Needed: 20,000 covers a year for an outdoor IP67 charge controller, filled with resin after closing. Datum: centre of the base's underside, Z up.

- Base: 100 mm in Y. Its top is at Z 4.5 inside X ±25.5, Z 6.5 out to X ±35, then slopes down to Z 3.5 at X ±35.5. Leave 0.3 mm for sealant at the rim.
- Four M3 screws from below at X ±29.5, Y ±45.5, tips at Z 12.
- Panel screw heads begin at X ±39.
- Board 68 x 82 mm at Z 12.5 to 14.1; parts reach Z 24.6. Height limit Z 32.
- The cover drops over a rubber seal standing at the −Y end, whose groove takes a wall from Y −50 to −48. Foot: X −25.5 to 23.5. Sleeves at Z 10.5: 5.8 mm across at X −21, −13.5, −6, 5 and 10.5; 6.8 mm at X 18.5. Squeeze them 0.1 mm all round.

Resin has to stay in while it is liquid, so the cover is one piece without corner joints. At this volume that means die-cast A380, powder coated.

The die opens straight up and down. The outside has 1° of draft and the inside 2°, so the wall grows from 2 mm at the rim to about 2.4 mm under the roof. The seal's opening is a notch open at the bottom, with sides leaning 10° and arches of 2.8 and 3.3 mm radius over the sleeves. It needs no slide, and it lets the cover drop over the seal.

The outside is 76 mm wide, 1 mm clear of the panel screw heads. The top is at Z 28.5, which leaves 1.9 mm over the tallest part.

Four 6 mm bosses join the end walls and stand on the rails. They are tapped 7 mm deep, and the screws engage 5.5 mm. Two holes in the roof, at Y ±42, let resin in and air out; they taper from 7 mm inside to 6.4 mm outside.

CAD program (build123d, mm):

```python
"""Cover."""

from build123d import *

M3 = 3
LENGTH, WIDTH = 100, 96
FLANGE_T, FLOOR_T, PROFILE_R = 3.5, 4.5, 0.5
RAIL_IN, RAIL_OUT, RAIL_TOP, RAIL_SLOPE = 25.5, 35.5, 6.5, 10
SCREW_X = 29.5  # line of the screws in each rail
COVER_W, HEIGHT, CORNER_R, EDGE_R, DRAFT = 76, 28.5, 3, 1.5, 1
SEAM = 0.3  # gap for the sealant between rim and base
RIM_Z = FLANGE_T + SEAM
WALL, CORE_DRAFT, CORE_R = 2, 2, 0.8
BOSS_D, BOSS_Y, BOSS_THREAD = 6, 45.5, 7
FILL_D, FILL_Y, FILL_DRAFT = 7, 42, 8  # resin goes in at one hole, air leaves by the other
ROW_Z = 10.5
LEAD_D = 4  # 2.5 mm2 in 180 C silicone: good for 31.8 A, and 25.4 A among five
LEAD_X = {"U": -21, "V": -13.5, "W": -6, "BAT+": 5, "BAT-": 10.5}
NOTCH_LEFT, NOTCH_RIGHT, NOTCH_DRAFT = -RAIL_IN, 23.5, 10
NOTCH_X, NOTCH_W, NOTCH_H = (NOTCH_LEFT + NOTCH_RIGHT) / 2, NOTCH_RIGHT - NOTCH_LEFT, ROW_Z - FLOOR_T
SEAL_BACK = 2
SLEEVE_T = 0.8
LAMP_X = 18.5
SHANK_D = 5
PASSAGES = [*[(x, LEAD_D) for x in LEAD_X.values()], (LAMP_X, SHANK_D)]
SIDES = (-1, 1)
COVER_SCREWS = [(i * SCREW_X, j * BOSS_Y) for i in SIDES for j in SIDES]
ON_EDGE = (Align.CENTER, Align.MIN)
STANDING = (Align.CENTER, Align.CENTER, Align.MIN)
FRONT_FACE = Plane.XZ.offset(LENGTH / 2)


def base_section():
    """The extrusion: two flanges, two rails, and the floor between them."""
    with BuildSketch() as section:
        Rectangle(WIDTH, FLANGE_T, align=ON_EDGE)
        with Locations((0, FLANGE_T)):
            Trapezoid(2 * RAIL_OUT, RAIL_TOP - FLANGE_T, 90 - RAIL_SLOPE, align=ON_EDGE)
        with Locations((0, FLOOR_T)):
            Rectangle(2 * RAIL_IN, RAIL_TOP, align=ON_EDGE, mode=Mode.SUBTRACT)
        fillet(section.vertices(), PROFILE_R)
    return section.sketch


def notch_section(higher=0, wider=0):
    """The opening for the seal: a wedge, arched over each lead and the lamp."""
    with BuildSketch() as notch:
        with Locations((NOTCH_X, FLOOR_T)):
            Trapezoid(NOTCH_W + wider, NOTCH_H + higher, 90 - NOTCH_DRAFT, align=ON_EDGE)
        for x, d in PASSAGES:
            with Locations((x, ROW_Z)):
                Circle((d + wider) / 2 + SLEEVE_T)
    return notch.sketch


def cover_outside():
    with BuildPart() as outside:
        with BuildSketch(Plane.XY.offset(RIM_Z)):
            RectangleRounded(COVER_W, LENGTH, CORNER_R)
        extrude(amount=HEIGHT - RIM_Z, taper=DRAFT)
        fillet(outside.edges().group_by(Axis.Z)[-1], EDGE_R)
    return outside.part


def cover_room():
    """The inside of the cover, with four screw bosses and two holes for the resin."""
    with BuildPart() as room:
        with BuildSketch(Plane.XY.offset(RIM_Z)):
            Rectangle(COVER_W - 2 * WALL, LENGTH - 2 * WALL)
            for x, y in COVER_SCREWS:
                SlotCenterPoint((x, y / BOSS_Y * LENGTH / 2), (x, y), BOSS_D, mode=Mode.SUBTRACT)
        extrude(amount=HEIGHT - WALL - RIM_Z, taper=CORE_DRAFT)
        fillet(room.edges() - room.edges().group_by(Axis.Z)[0], CORE_R)
        with BuildSketch(Plane.XY.offset(HEIGHT - WALL)):
            with GridLocations(0, 2 * FILL_Y, 1, 2):
                Circle(FILL_D / 2)
        extrude(amount=WALL, taper=FILL_DRAFT)
    return room.part


def cover_casting():
    with BuildPart() as casting:
        add(cover_outside())
        add(cover_room(), mode=Mode.SUBTRACT)
        # The bosses stand on the rails
        Box(2 * RAIL_OUT, LENGTH - 2 * WALL, RAIL_TOP, align=STANDING, mode=Mode.SUBTRACT)
        # The end walls follow the steps of the base
        with BuildSketch(FRONT_FACE, Plane.XZ.offset(WALL - LENGTH / 2)):
            add(base_section())
            offset(amount=SEAM)
        extrude(amount=-WALL, mode=Mode.SUBTRACT)
        with BuildSketch(FRONT_FACE):
            add(notch_section())
        extrude(amount=-WALL - SEAL_BACK, mode=Mode.SUBTRACT)
    return casting.part


with BuildPart() as cover:
    add(cover_casting())
    with Locations(*[(x, y, RAIL_TOP) for x, y in COVER_SCREWS]):  # tapped
        Cylinder(M3 / 2, BOSS_THREAD, align=STANDING, mode=Mode.SUBTRACT)

result = cover.part
```
